- What it does: links the shoulder and elbow housings of a robot arm that lifts 20 kg cartons.
- Both housings end in a round spigot, 109.9 mm across and 55 mm long, with a rounded root of 2 mm radius. The spigots face each other on one axis, and their shoulders are 605 mm apart.
- Each spigot has twelve M5 threads, evenly spaced from 15°, and two M4 threads at 90° and 270° for a cover. All lie 18 mm from the shoulder.
- A bundle of power and signal wires runs inside, through the spigots' 94 mm bores.
- Bending: up to 1,100 N m at the shoulder end. Twist: up to about 135 N m from the offset load, and up to 880 N m, the base joint's peak torque, when that joint swings the arm with this tube upright and the forearm level.
- It moves with the arm, so mass counts. The joints must keep out dust and splashes.
- Quantity: 300 a year.

Bending and twist together, at low mass, call for a closed round section. I use drawn 6061-T6 tube, 120 mm outside and 108 inside. It weighs 2,149 mm² × 605 mm × 2.7 g/cm³ = 3.5 kg, and 1,100 N m stresses it to 19 MPa. The 880 N m of twist adds 8 MPa of shear. A casting would need a core and machining to arrive at the same straight pipe.

Only the ends need work. Each is faced and bored to 110 mm, 57 mm deep, which leaves 0.05 mm all round the spigot for structural epoxy. The adhesive carries the load and seals the joint. A 2 mm chamfer leads the bore over the spigot's rounded root, so that the tube seats on the shoulder. One of 1.5 mm is too small for the 2 mm radius: it touches there, and the tube stops about 0.06 mm short.

Twelve countersunk holes an end take M5 screws, which set the angle and secure the bond. Two plain holes pass the cover's M4 screws. The bored wall is 5 mm; it sees 22 MPa from bending and 9 MPa of shear from twist before the holes, which remove about a quarter of the section. The holes are drilled in a jig, so that both ends agree in angle, and the tube is then anodised.

CAD program (CadQuery, mm):

```python
"""Upper arm tube."""

import cadquery as cq

UPPER_ARM = 845
TUBE_D, TUBE_BORE = 120, 108
TUBE_END = dict(d=110, long=55, n=12, m=5)
SPIGOT_SCREWS = 18
SLEEVE_CHAMFER = 2  # clears the 2 mm radius at the spigot's root
NECK_X = {2: 143, 3: 97}
TUBE_LONG = UPPER_ARM - NECK_X[2] - NECK_X[3]
CLEAR = {4: 4.5, 5: 5.5}


def spaced(n):
    """n angles at even steps, half a step off the x axis."""
    return [(k + 0.5) * 360 / n for k in range(n)]


def sleeve_end_holes(z):
    """The holes of a link's end that goes over a spigot."""
    wall = (TUBE_D - TUBE_END["d"]) / 2 + 1
    face, above = TUBE_D / 2, 0.5
    r, sink = CLEAR[TUBE_END["m"]] / 2, 2.24 * TUBE_END["m"]
    screw = (
        cq.Workplane("XZ")
        .polyline([
            (face + above, 0),
            (face - wall, 0),
            (face - wall, r),
            (face + r - sink / 2, r),
            (face + above, sink / 2 + above),
        ])
        .close()
        .revolve(360, (0, 0, 0), (1, 0, 0))
        .translate((0, 0, z))
    )
    tools = cq.Workplane("XZ", origin=(0, 0, z)).circle(CLEAR[4] / 2).extrude(TUBE_D, both=True)
    return [tools] + [screw.rotate((0, 0, 0), (0, 0, 1), a) for a in spaced(TUBE_END["n"])]


def tube_outline():
    """Both ends are bored for the spigots"""
    end = [
        (TUBE_BORE / 2, TUBE_END["long"] + 3),
        (TUBE_END["d"] / 2, TUBE_END["long"] + 2),
        (TUBE_END["d"] / 2, SLEEVE_CHAMFER),
        (TUBE_END["d"] / 2 + SLEEVE_CHAMFER, 0),
        (TUBE_D / 2, 0),
    ]
    return end + [(r, TUBE_LONG - z) for r, z in end[::-1]]


result = cq.Workplane("XZ").polyline(tube_outline()).close().revolve(360, (0, 0, 0), (0, 1, 0))
for z in (SPIGOT_SCREWS, TUBE_LONG - SPIGOT_SCREWS):
    for tool in sleeve_end_holes(z):
        result = result.cut(tool)
```
